- Closes the gear case at a robot's elbow and carries the three wrist motors. 200 a year.
- Datum: the forearm's axis.
- Motors: 100 mm square flange, 80 mm spigot, four M6 on a 115 mm circle, 5.2 kg, 9.6 N m at peak. Their axes lie 70 mm from the datum: one straight up, two 30° below level on either side. Their spur pinions mesh with wheels on the datum axis with only 0.16 mm of backlash.
- Pinions are up to 74 mm across and must come out with their motor.
- A ball bearing of 28 × 8 mm on the datum axis supports a shaft's end from the gear side and needs 1 mm to float.
- Case: 238 mm wide outside, from 92 mm below to 124 mm above the axis, and milled flat down to 89 mm below; its opening is 206 mm wide, from 77 mm below to 111 mm above. It holds grease.
- A sheet guard is screwed to the back, 84 mm to one side, 45 and 95 mm up.

The gears decide this part: three motor axes and the shaft bearing must keep their 70 mm, so all four bores are milled in one plate. A 6 mm dowel and a 6 mm diamond pin then place that plate on the case; eight counterbored M6 screws only clamp it. Liquid gasket under the plate and the motors' flanges keeps the grease in, and thread locker seals the motor and guard screws, whose holes go right through.

Ground tooling plate of 6061-T6 is flat as bought and light at the end of the lower arm. Its 14 mm hold a 9 mm deep bearing seat with 5 mm of floor behind it, and give the motors' M6 screws two diameters of thread in aluminium.

The 80 mm spigot bores go right through, so a 74 mm pinion leaves with its motor. Between neighbouring bores 41 mm of metal remains, and 16 mm between each bore and the bearing. The outline, 236 × 211 mm, follows the case's rim.

CAD program (FreeCAD, mm):

```python
"""Motor plate. x runs forward along the forearm's axis, and z up; the gear side is x = 160.
On the "-X" planes the second number of each spot counts downward, so 270 degrees is straight up."""

import math
import FreeCAD as App
import Part
from FreeCAD import Vector

CLEARANCE = {3: 3.4, 4: 4.5, 5: 5.5, 6: 6.6, 8: 9, 10: 11, 12: 13.5, 16: 17.5, 20: 22}
COUNTERBORE = {4: 8, 5: 10, 6: 11, 8: 15, 10: 18, 12: 20, 16: 26, 20: 36}
LEAD = 0.5  # lead-in chamfer of seats, spigots and shaft ends
CENTRE = [(0, 0)]


def ring(circle, angles):
    return [(circle / 2 * math.cos(math.radians(a)), circle / 2 * math.sin(math.radians(a))) for a in angles]


def spread(count, first=0):
    return [first + 360 * k / count for k in range(count)]


def grid(us, vs):
    return [(u, v) for u in us for v in vs]


def holes(way, x, spots, d, depth, lead=0):
    """Round cuts down from a mouth that looks along +X or -X."""
    down = Vector(-1, 0, 0) if way == "+X" else Vector(1, 0, 0)
    cuts = []
    for u, v in spots:
        mouth = Vector(x, u, -v)
        cuts.append(Part.makeCylinder(d / 2, depth, mouth, down))
        if lead:
            cuts.append(Part.makeCone(d / 2 + lead, d / 2, lead, mouth, down))
    return cuts


FLOAT = 1  # room beside the outer ring of a bearing that doesn't locate its shaft

# An AC servo with shaft seal, brake and absolute encoder.
WRIST_MOTOR_CIRCLE = 115
WRIST_MOTOR_SCREW = 6
WRIST_MOTOR_SPIGOT = 80

MOTOR_FACE = 146
CASE_BACK = 160
THICKNESS = CASE_BACK - MOTOR_FACE
SHAFT_WHEEL_MODULE, SHAFT_WHEEL_COUNT = 2, 35
MOTOR_ANGLES = {"J4": 270, "J5": 30, "J6": 150}
MOTOR_SPOTS = ring(2 * SHAFT_WHEEL_MODULE * SHAFT_WHEEL_COUNT, MOTOR_ANGLES.values())
WRIST_MOTOR_SCREWS = ring(WRIST_MOTOR_CIRCLE, spread(4, 45))
MOTOR_PLATE = [(-118, -123, 36), (118, -123, 36), (118, 88, 8), (-118, 88, 8)]

# All screws are of grade 12.9 and are set by torque in medium thread locker, which also seals those that reach a grease room.
# On or in aluminium they get less: M4 2, M5 4, M6 7 and M8 24 N m. An M8 then pulls 17 kN, which is 150 MPa under its washer.
MOTOR_PLATE_SCREWS = grid((-110, 110), (58, -26, -84)) + grid((-62, 62), [-116])
PLATE_SCREW, PLATE_GRIP, PLATE_SUNK = 6, 7, 7
PLATE_DOWELS = [(-110.5, 16), (110.5, -55)]  # they set the wrist gears' centre distances
GUARD_SCREWS = grid([-84], (-95, -45))

MOTOR_PLATE_CUTS = {
    "motor spigots": holes("-X", MOTOR_FACE, MOTOR_SPOTS, WRIST_MOTOR_SPIGOT, 14.5, LEAD),
    **{f"{axis} motor screws": holes("-X", MOTOR_FACE, [(u + du, v + dv) for du, dv in WRIST_MOTOR_SCREWS], WRIST_MOTOR_SCREW, THICKNESS)
       for axis, (u, v) in zip(MOTOR_ANGLES, MOTOR_SPOTS)},
    "guard screws": holes("-X", MOTOR_FACE, GUARD_SCREWS, 6, THICKNESS),
    "counterbores": holes("-X", MOTOR_FACE, MOTOR_PLATE_SCREWS, COUNTERBORE[PLATE_SCREW], PLATE_SUNK),
    "plate screws": holes("-X", CASE_BACK - PLATE_GRIP, MOTOR_PLATE_SCREWS, CLEARANCE[PLATE_SCREW], PLATE_GRIP),
    "dowels": holes("-X", MOTOR_FACE, PLATE_DOWELS, 6, THICKNESS),
    "shaft bearing": holes("+X", CASE_BACK, CENTRE, 28, 8 + FLOAT, LEAD),
}


def outline(corners, x):
    """The face of a rounded polygon."""
    points = [Vector(x, u, -v) for u, v, _ in corners]
    arcs = []
    for before, here, after, (_, _, radius) in zip(points[-1:] + points[:-1], points, points[1:] + points[:1], corners):
        back, ahead = (before - here).normalize(), (after - here).normalize()
        half = back.getAngle(ahead) / 2
        reach = radius / math.tan(half)
        middle = here + (back + ahead).normalize() * (radius / math.sin(half) - radius)
        arcs.append((here + back * reach, middle, here + ahead * reach))
    edges = []
    for last, arc in zip(arcs[-1:] + arcs[:-1], arcs):
        edges.append(Part.LineSegment(last[2], arc[0]).toShape())
        edges.append(Part.Arc(*arc).toShape())
    return Part.Face(Part.Wire(edges))


plate = outline(MOTOR_PLATE, CASE_BACK).extrude(Vector(-THICKNESS, 0, 0))
for cuts in MOTOR_PLATE_CUTS.values():
    for tool in cuts:
        plate = plate.cut(tool)

result = plate.removeSplitter()
Part.show(result)
```
